Each finger of a small gripper runs between two rails on rows of crossed rollers, 2 mm in diameter, and this is the rail: 9,000 a year. From the finger's centre line and the holder's floor, the rollers' line lies 4.1 mm out and 4.2 mm up, the finger's side at 4.0 mm, and the holder's backing wall at 9.2 mm on one side and 9.4 mm on the other, where set screws press the rail inward; two M2 screws, 9.3 and 19.3 mm from the gripper's axis along the finger and 7.2 mm out, come up through the floor and reach 3.8 mm above it, and a cover lies 6.3 mm up. The rollers work between 6.5 and 21 mm from the gripper's axis, the next finger's rails stand at 120 degrees, and a long jaw loads each end of a row with about 55 N.

Small rollers under load need a hard, true track, so the rail is stainless 420, milled from flat bar, hardened to 54 HRC and then ground on foot, back and groove.

The groove is a 90° vee about the rollers' line, with a 0.5 mm slot at its root so that the grinding wheel can finish both flanks. At 18 mm long, the rail carries the rollers over their whole travel with room at both ends.

It is 5 mm wide, which leaves the finger a gap of 0.2 mm when the rail's back lies on the fixed wall, and 5.9 mm high, 0.4 mm below the cover. The back corners are mitred 1.5 mm; square ones would touch the next finger's rail near the axis.

The M2 threads run right through and lie symmetrically, so one piece serves both sides of a finger. Only 0.6 mm of metal separates them from the groove's root.

The model, in build123d:

```python
"""Guide. The same from both ends, so that one piece serves both sides of a finger.
Its origin lies in its foot, at the middle of the side toward the finger, 4.2 mm from the finger's centre line; +Y points away from the finger."""

import math
from build123d import *

HOLDER_Z = 30.5
ROLLER_Z = 38.1
PITCH = {1.6: 0.35, 2: 0.4, 2.5: 0.45, 3: 0.5}
TAP_DRILL = {1.6: 1.25, 2: 1.6, 2.5: 2.05, 3: 2.5}
DRILL_POINT = 140
HOLDER_FLOOR = 3.4
GUIDE_H = 5.9
GUIDE_GAP = 0.2
GUIDE_L, GUIDE_W, GUIDE_MITRE = 18, 5, 1.5
GUIDE_M = 2
GUIDE_HOLE_X = 5
GUIDE_HOLE_Y = 3
ROLLER_D = 2
ROOT_W, ROOT_R = 0.5, 1.5  # grinding relief in each vee, from the rollers' centre line
FINGER_W = 8
GUIDE_Z = HOLDER_Z + HOLDER_FLOOR
GUIDE_Y = FINGER_W / 2 + GUIDE_GAP
ROLLER_Y = (FINGER_W + GUIDE_GAP) / 2
VEE = ROLLER_D / math.sqrt(2)  # from the rollers' centre line to the apex of a vee
DOWN = (Align.CENTER, Align.CENTER, Align.MAX)


def point_h(d):
    """Height of a drill's point."""
    return d / 2 / math.tan(math.radians(DRILL_POINT / 2))


def drilled_depth(m, depth):
    """Depth of the tap drill's full diameter under a blind thread."""
    return depth + 1.8 * PITCH[m]


def mouth_d(m):
    """Diameter of the chamfer at the mouth of a thread."""
    return m + 0.6 * PITCH[m]


def drilled_hole(d, depth):
    """Cuts a blind hole with its point, down from each current location."""
    Cylinder(d / 2, depth, align=DOWN, mode=Mode.SUBTRACT)
    with Locations((0, 0, -depth)):
        Cone(0, d / 2, point_h(d), align=DOWN, mode=Mode.SUBTRACT)


def countersink(d, hole):
    """Cuts a 90 degree mouth at each current location."""
    Cone(hole / 2, d / 2, (d - hole) / 2, align=DOWN, mode=Mode.SUBTRACT)


def tapped_hole(m, depth, blind=True, mouth=None):
    """Cuts a thread at its major diameter, down from each current location."""
    if blind:
        drilled_hole(TAP_DRILL[m], drilled_depth(m, depth))
    Cylinder(m / 2, depth, align=DOWN, mode=Mode.SUBTRACT)
    countersink(mouth or mouth_d(m), m)


def vee_section(y, z, way):
    """Section of a roller groove about the rollers' centre line (y, z); it cuts toward way."""
    flank = VEE - ROOT_W / 2
    half = [(0, VEE), (flank, ROOT_W / 2), (ROOT_R, ROOT_W / 2)]
    with BuildSketch(Plane.YZ) as sketch:
        with BuildLine():
            Polyline([(y + way * a, z + b) for a, b in half] + [(y + way * a, z - b) for a, b in half[::-1]], close=True)
        make_face()
    return sketch.sketch


with BuildPart() as guide:
    Box(GUIDE_L, GUIDE_W, GUIDE_H, align=(Align.CENTER, Align.MIN, Align.MIN))
    chamfer(guide.edges().filter_by(Axis.Z).group_by(Axis.Y)[-1], GUIDE_MITRE)
    extrude(vee_section(ROLLER_Y - GUIDE_Y, ROLLER_Z - GUIDE_Z, 1), GUIDE_L, both=True, mode=Mode.SUBTRACT)
    with Locations(*[Pos(x, GUIDE_HOLE_Y) * Rot(180, 0, 0) for x in (GUIDE_HOLE_X, -GUIDE_HOLE_X)]):
        tapped_hole(GUIDE_M, GUIDE_H, blind=False)

result = guide.part
```
